Job: carry a crawler's wheel axle outside the chassis and keep sewage out to 10 m of water. Four per machine, 800 a year.

Datum is the side plate's outer face, outwards positive. The plate offers a 40 mm recess, 3.1 mm deep, four M4 countersunk screws from inside on a 24 mm radius, and an O-ring in its own groove at 28.25 mm radius.

The axle runs in two 6002 bearings (15 × 32 × 9), at −3 to 6 mm and 19 to 28 mm. Two lip seals, 15 × 26 × 7, with pressure lips for up to 5 bar, sit back to back from 30 to 44 mm and must be changeable from outside. One faces the water, the other the chassis's nitrogen fill, which is 1.1 bar over the air.

The wheel's hub turns around the outer end. Its skirt has a 54 mm bore, starting at 21 mm and closed at 48 mm. The worst wheel load is 140 N, 87 mm out.

The part is round throughout, so it is turned from 6061-T6 and anodised. The bearing bore and the 39.97 mm pilot that enters the plate are cut in the same holding. This keeps the axle true to the plate.

A 32 mm bore takes both bearings and ends at 28.1 mm. A narrow web with a 23 mm hole separates it from the 26 mm seal bore, which opens outwards so that the seals can be replaced there.

The flange is 62 mm across, wide enough to cover the O-ring, and 19 mm long, so it stops 2 mm short of the turning skirt. The 40 mm nose goes on to 46 mm inside the skirt, which shields the seals from direct spray and stones.

The wheel's 140 N × 87 mm = 12.2 N m puts about 120 N on each of the two most loaded screws. Out of the water, the gas fill's 0.11 N/mm² on the 56.5 mm circle of the O-ring adds 276 N, about 70 N a screw. M4 threads 9.5 mm deep hold these 190 N easily.

The model, in CadQuery:

```python
"""Axle housing."""

import math
import cadquery as cq

M4_PITCH, M4_CORE = 0.7, 3.3
DRILL_POINT = 140
B6002 = (15, 32, 9)
AXLE_SEAL = (15, 26, 7)
SLIP = 0.03
CORE_X = 45
PLATE_T = 8
SIDE_X = CORE_X + PLATE_T
HOUSING_D, HOUSING_FLANGE_L, HOUSING_NOSE_D, HOUSING_L, HOUSING_PILOT = 62, 19, 40, 46, 3
HOUSING_BOLT_R = 24
AXLE_COLLAR_L = 13
AXLE_BEARINGS = (SIDE_X - HOUSING_PILOT, SIDE_X - HOUSING_PILOT + B6002[2] + AXLE_COLLAR_L)
AXLE_SEALS = SIDE_X + HOUSING_L - 2 - AXLE_SEAL[2]  # where their backs meet; they are changed from outside, with the wheel off

shoulder, seals = AXLE_BEARINGS[1] + B6002[2] + 0.1 - SIDE_X, AXLE_SEALS - AXLE_SEAL[2] - SIDE_X
pilot = HOUSING_NOSE_D - SLIP

# Half section, as (radius, z), with its chamfers
bearing_r, seal_r = B6002[1] / 2, AXLE_SEAL[1] / 2
pilot_r, flange_r, nose_r = pilot / 2, HOUSING_D / 2, HOUSING_NOSE_D / 2
lip_r = seal_r - 1.5
housing = (
    cq.Workplane("XZ")
    .polyline([
        (bearing_r + 0.4, -HOUSING_PILOT),
        (pilot_r - 0.5, -HOUSING_PILOT), (pilot_r, -HOUSING_PILOT + 0.5),
        (pilot_r, 0),
        (flange_r - 0.3, 0), (flange_r, 0.3),
        (flange_r, HOUSING_FLANGE_L - 2), (flange_r - 2, HOUSING_FLANGE_L),
        (nose_r, HOUSING_FLANGE_L),
        (nose_r, HOUSING_L - 1), (nose_r - 1, HOUSING_L),
        (seal_r + 0.8, HOUSING_L), (seal_r, HOUSING_L - 0.8),
        (seal_r, seals),
        (lip_r, seals),
        (lip_r, shoulder + 0.8), (lip_r + 0.8, shoulder),
        (bearing_r, shoulder),
        (bearing_r, -HOUSING_PILOT + 0.4),
    ])
    .close()
    .revolve(360, (0, 0, 0), (0, 1, 0))
)

# Tapped M4 holes, from the mounting face into the flange
thread_depth = 9.5
core_depth = thread_depth + 3 * M4_PITCH
tip_depth = core_depth + M4_CORE / 2 / math.tan(math.radians(DRILL_POINT / 2))
tapped = (
    cq.Workplane("XZ")
    .polyline([
        (0, 0), (4 / 2, 0), (4 / 2, thread_depth), (M4_CORE / 2, thread_depth),
        (M4_CORE / 2, core_depth), (0, tip_depth),
    ])
    .close()
    .revolve(360, (0, 0, 0), (0, 1, 0))
    .val()
)
bolt_holes = (
    cq.Workplane("XY")
    .polarArray(HOUSING_BOLT_R, 45, 360, 4)
    .eachpoint(lambda loc: tapped.moved(loc))
)

result = housing.cut(bolt_holes)
```
